Upper shell of a mini servo: mounts it, houses the gears, carries the output. Datum: centre of the mounting face, Z up, X toward the motor.
- Airframe: rails 28.5 mm apart, bay 14 wide, 1.7 mm screws at X ±18.
- Case below: 28 × 13.5, with a slot 7.4 wide, vee-grooved, in its −X wall. A soft boot there, its top at Z −9.9, must be held down.
- Deck: 25.9 × 11.4, rising to Z 1.1, with a notch 7.4 wide in its −X end, in to X −12.65; 1.2 × 5 screws come up from Z 0 at (±11.75, ±4.5).
- Gear pin: 1 mm, X 0, to Z 12.2. Gears up to 10.9 across: on the pin to Z 6, then 3.7 across to Z 10.8; at X −6.5 to Z 3.6.
- Output gear, X −6.5: teeth 10.5 across, Z 6.4 to 10.6; cupped 7.3 wide from Z 7.5 up; journal 4.9 at Z 13.5, widening downward at 0.6°. Its lug (36° wide, radius 3.7 to 5.25, top Z 12.15) points to −X at centre and must stop just past ±80°.
- Loads: 27 N at Z 8.5, 7 N at Z 16.5.
- 100,000 a year; no side actions.

The 27 N acts at Z 8.5, well below the tower's roof. I therefore hang a tube, 7 mm across, from the roof down into the gear's cup, to Z 7.65. The journal bears along 5.5 mm that includes the middle of the teeth. The bore has the journal's own draft and 0.08 mm of play.

Two ribs tie the tube to the tower wall. Their faces stop the lug at 85° either way.

ABS, moulded and parted under the flanges. One core forms the gear room, the pin's seat and the output bore, so the axes don't depend on how two tool halves meet. The pin enters its seat by 1.3 mm.

The flanges are 1.5 mm thick and span 41, with 2 mm holes. Four corner bosses take the deck's screws, which enter them by 3.9 mm. A tongue with vee edges runs down the case's slot and squeezes the boot by 0.2 mm.

The model, in FreeCAD:

```python
"""Cover."""

from math import asin, cos, hypot, radians, sin, tan

import FreeCAD as App
import Part
from FreeCAD import Vector

WALL = 1.2
RIM_WALL = 1.0  # at the rebates that take the deck
DRAFT = 0.6  # degrees
LEAD_IN = 0.3
SLIP = 0.05  # a side, between pieces that locate each other
PIN_PLAY = 0.01  # of the gear pin in its two seats
JOURNAL_RUN = 0.08  # on the output's journal, where both faces are moulded
CENTRES = 6.5
OUT_X = -CENTRES
TRAVEL, OVERTRAVEL = 80, 5  # each way: the most that is commanded, and from there to the stop
LENGTH, WIDTH, SEAM = 28, 13.5, 19
ROOM_CORNER = 0.6
SLOT_W = 7.4  # for the boot
VEE_W, VEE_H, VEE_INSET = 0.6, 0.4, 0.55  # the edges of the cover's tongue run in grooves of the slot
SHOULDER, COVER_CORNER = 7.5, 0.6
FLANGE_SPAN, FLANGE_T, FLANGE_CORNER, FLANGE_EDGE = 41, 1.5, 0.8, 0.4
MOUNT_PITCH, MOUNT_D = 36, 2
TOWER_D, TOWER_TOP, TOWER_EDGE = 13.3, 13.5, 0.9
TURRET_D, TURRET_TOP, TURRET_EDGE = 6.3, 12.1, 1
TOWER_ROOM_D, TURRET_ROOM_D = 11.2, 4.4
PIP_D, PIP_TOP, PIP_EDGE = 3, 13, 0.3
GROOVE_X, GROOVE_R = 12.7, 0.5
ROOF = TOWER_TOP - WALL
BEARING_TUBE_D = 7  # the tube hangs from the roof down into the output wheel
STOP_ANGLE = 20
TONGUE_T = 1.3  # at its root
DECK_T = 1.1
SCREW_X = 11.75
SCREW_Y = 4.5
SCREW_BOSS_R = 1.6
SCREW_PLACES = [(i * SCREW_X, j * SCREW_Y) for i in (-1, 1) for j in (-1, 1)]
DECK_SCREW = (1.2, 5)
DECK_PILOT = 0.95
TIP_ROOM = 0.7
STAGE_1_FACE, STAGE_2_FACE, STAGE_3_FACE, STAGE_4_FACE = 0.8, 1, 2, 4.2
GEAR_GAP, WHEEL_GAP = 0.3, 0.4  # from a wheel to the housing, and to the next wheel
GEAR_1_Z = DECK_T + GEAR_GAP
GEAR_2_Z = GEAR_1_Z + STAGE_1_FACE + WHEEL_GAP
GEAR_3_Z = GEAR_2_Z + STAGE_2_FACE + WHEEL_GAP
OUTPUT_Z = GEAR_3_Z + STAGE_3_FACE + WHEEL_GAP
STACK_TOP = OUTPUT_Z + STAGE_4_FACE + GEAR_GAP
PIN_D, PIN_LENGTH, PIN_Z = 1, 14, -1.8
JOURNAL_D = 4.9  # at the tower's top; journal and bore have the same draft
WEB_T = 1.1
CUP_EDGE = 0.2
OUTPUT_GAP = 0.15  # from the cup's floor to the tube, and from the lug to the roof
LUG_ANGLE = 36
BOOT_Z = 7
BOOT_NECK = (-1.05, 0, 7, 4.2)
BOOT_SQUEEZE = 0.2


def rectangle(length, width, corner, z):
    """A centred rectangle at height z, with rounded corners if corner is not 0."""
    x, y = length / 2 - corner, width / 2 - corner
    centres = [Vector(x, y, z), Vector(-x, y, z), Vector(-x, -y, z), Vector(x, -y, z)]
    if corner == 0:
        return Part.makePolygon(centres + centres[:1])
    arcs = [Part.makeCircle(corner, centre, Vector(0, 0, 1), 90 * i, 90 * i + 90) for i, centre in enumerate(centres)]
    edges = []
    for i, arc in enumerate(arcs):
        following = arcs[(i + 1) % 4]
        edges += [arc, Part.makeLine(arc.Vertexes[-1].Point, following.Vertexes[0].Point)]
    return Part.Wire(edges)


def block(length, width, corner, start, end, taper=DRAFT):
    """A block of that size at height start, which narrows towards height end."""
    inset = abs(end - start) * tan(radians(taper))
    far = rectangle(length - 2 * inset, width - 2 * inset, max(corner - inset, 0), end)
    return Part.makeLoft([rectangle(length, width, corner, start), far], True, True)


def post(x, d, start, end):
    """A round post of diameter d at height start, which narrows towards height end."""
    height = abs(end - start)
    return Part.makeCone(d / 2, d / 2 - height * tan(radians(DRAFT)), height, Vector(x, 0, start), Vector(0, 0, end - start))


def round_top(shape, radius):
    """The shape with a fillet around its top face."""
    top = shape.BoundBox.ZMax
    return shape.makeFillet(radius, [e for e in shape.Edges if e.BoundBox.ZMin > top - SLIP])


def sector(inner_r, outer_r, start, end, z, inset=0.0):
    """A straight-ended sector at height z, with its two sides moved in by inset."""
    corners = []
    for r, angle, side in ((inner_r, start, 1), (outer_r, start, 1), (outer_r, end, -1), (inner_r, end, -1)):
        a = radians(angle) + side * asin(inset / r)
        corners.append(Vector(r * cos(a), r * sin(a), z))
    return Part.makePolygon(corners + corners[:1])


def slot_outline(start, end, play, z, inset=0.0):
    """The cover's tongue at height z, with a vee along each edge; x runs inward from the end wall's outer face."""
    half = SLOT_W / 2 - play
    drop = inset * hypot(VEE_W / 2, VEE_H) / (VEE_W / 2)
    vee = VEE_W / 2 - (drop - inset) * VEE_W / 2 / VEE_H
    side = half - inset
    edge = [(start + inset, side), (VEE_INSET - vee, side), (VEE_INSET, half + VEE_H - drop), (VEE_INSET + vee, side), (end - inset, side)]
    points = [Vector(x, y, z) for x, y in reversed(edge)] + [Vector(x, -y, z) for x, y in edge]
    return Part.makePolygon(points + points[:1])


def bore(d, depth, place, lead_in=LEAD_IN):
    """The room of a hole that enters at place and runs up, with its lead-in."""
    mouth = Part.makeCone(d / 2 + lead_in, d / 2, lead_in, place)
    return mouth.fuse(Part.makeCylinder(d / 2, depth - lead_in, place + Vector(0, 0, lead_in)))


def journal_d(z):
    """The output's journal at height z."""
    return JOURNAL_D + 2 * (TOWER_TOP - z) * tan(radians(DRAFT))


ceiling, tube_end = SHOULDER - WALL, OUTPUT_Z + WEB_T + OUTPUT_GAP
cover = round_top(block(FLANGE_SPAN, WIDTH, FLANGE_CORNER, 0, FLANGE_T), FLANGE_EDGE)
cover = cover.fuse(block(LENGTH, WIDTH, COVER_CORNER, 0, SHOULDER)).removeSplitter()
for x in (-MOUNT_PITCH / 2, MOUNT_PITCH / 2):
    cover = cover.cut(Part.makeCylinder(MOUNT_D / 2, FLANGE_T, Vector(x, 0, 0)))

# Tower over the output gear, turret over the last pinion, pip over the gear pin
for x, d, top, edge in ((OUT_X, TOWER_D, TOWER_TOP, TOWER_EDGE), (0, TURRET_D, TURRET_TOP, TURRET_EDGE), (0, PIP_D, PIP_TOP, PIP_EDGE)):
    cover = cover.fuse(round_top(post(x, d, SHOULDER, top), edge)).removeSplitter()

# Groove across the shoulder at the motor end
cover = cover.cut(Part.makeCylinder(GROOVE_R, 2 * WIDTH, Vector(GROOVE_X, -WIDTH, SHOULDER), Vector(0, 1, 0)))

# Gear room: a rebate for the deck, then the room between the corner bosses, scooped for the wheels
rebate_l, rebate_w = LENGTH - 2 * RIM_WALL, WIDTH - 2 * RIM_WALL
room = block(rebate_l + 2 * LEAD_IN, rebate_w + 2 * LEAD_IN, ROOM_CORNER + LEAD_IN, 0, LEAD_IN, 45)
room = room.fuse(block(rebate_l, rebate_w, ROOM_CORNER, LEAD_IN, DECK_T, 0)).removeSplitter()
# The tongue's root is left standing
for reach, width in ((TONGUE_T, SLOT_W - 2 * SLIP), (RIM_WALL, SLOT_W + 2 * VEE_H)):
    room = room.cut(Part.makeBox(2 * reach, width, DECK_T, Vector(-LENGTH / 2 - reach, -width / 2, 0)))
upper = block(LENGTH - 2 * TONGUE_T, WIDTH - 2 * WALL, 0, DECK_T, ceiling)
boss = block(4 * SCREW_BOSS_R, 4 * SCREW_BOSS_R, SCREW_BOSS_R / 2, ceiling, DECK_T)
for i in (-1, 1):
    for j in (-1, 1):
        upper = upper.cut(boss.translated(Vector(i * (SCREW_X + SCREW_BOSS_R), j * (SCREW_Y + SCREW_BOSS_R), 0)))
room = room.fuse(upper).removeSplitter()
scoop_d = WIDTH - 2 * RIM_WALL - SLIP
rooms = [(OUT_X, scoop_d, DECK_T, ceiling), (0, scoop_d, DECK_T, ceiling),
         (OUT_X, TOWER_ROOM_D, ceiling, ROOF), (0, TURRET_ROOM_D, ceiling, TURRET_TOP - RIM_WALL)]
for x, d, bottom, top in rooms:
    room = room.fuse(post(x, d, bottom, top)).removeSplitter()
# Ledge behind the groove
ledge = 2 * GROOVE_R + WALL
room = room.cut(Part.makeBox(ledge, WIDTH, GROOVE_R, Vector(GROOVE_X - ledge / 2, -WIDTH / 2, ceiling - GROOVE_R)))
# Boss for the pin, tube for the output's journal, and two stop ribs that tie the tube to the tower
for x, d, end in ((0, PIP_D, STACK_TOP), (OUT_X, BEARING_TUBE_D, tube_end)):
    room = room.cut(post(x, d, ROOF, end))
room = room.removeSplitter()
tube_root = [e for e in room.Edges
             if isinstance(e.Curve, Part.Circle)
             and abs(e.Curve.Radius - BEARING_TUBE_D / 2) < SLIP
             and abs(e.CenterOfMass.z - ROOF) < SLIP]
room = room.makeFillet(CUP_EDGE, tube_root)
face, foot = 180 - TRAVEL - OVERTRAVEL - LUG_ANGLE / 2, OUTPUT_Z + STAGE_4_FACE + OUTPUT_GAP + SLIP
for start, end in ((face - STOP_ANGLE, face), (-face, STOP_ANGLE - face)):
    rib = Part.makeLoft([
        sector(JOURNAL_D / 2, TOWER_D / 2, start, end, ROOF),
        sector(JOURNAL_D / 2, TOWER_D / 2, start, end, foot, (ROOF - foot) * tan(radians(DRAFT))),
    ], True, True)
    room = room.cut(rib.translated(Vector(OUT_X, 0, 0)))
cover = cover.cut(room)

# Bore for the output's journal, seat for the pin and pilot holes for the deck screws
neck = tube_end + LEAD_IN
mouth_r, neck_r, top_r = [(journal_d(z) + JOURNAL_RUN) / 2 for z in (tube_end, neck, TOWER_TOP)]
journal_bore = Part.makeCone(mouth_r + LEAD_IN, neck_r, LEAD_IN, Vector(OUT_X, 0, tube_end))
journal_bore = journal_bore.fuse(Part.makeCone(neck_r, top_r, TOWER_TOP - neck, Vector(OUT_X, 0, neck)))
cover = cover.cut(journal_bore)
cover = cover.cut(bore(PIN_D + PIN_PLAY, PIN_Z + PIN_LENGTH + 2 * SLIP - STACK_TOP, Vector(0, 0, STACK_TOP)))
for x, y in SCREW_PLACES:
    cover = cover.cut(bore(DECK_PILOT, DECK_SCREW[1] + TIP_ROOM - DECK_T, Vector(x, y, DECK_T)))

# Tongue that closes the case's slot and holds the boot down
tongue_end = BOOT_Z + BOOT_NECK[3] / 2 - BOOT_SQUEEZE - SEAM
tongue = Part.makeLoft([
    slot_outline(0, TONGUE_T, SLIP, 0),
    slot_outline(0, TONGUE_T, SLIP, tongue_end, -tongue_end * tan(radians(DRAFT))),
], True, True)
cover = cover.fuse(tongue.translated(Vector(-LENGTH / 2, 0, 0))).removeSplitter()

result = cover
Part.show(result)
```
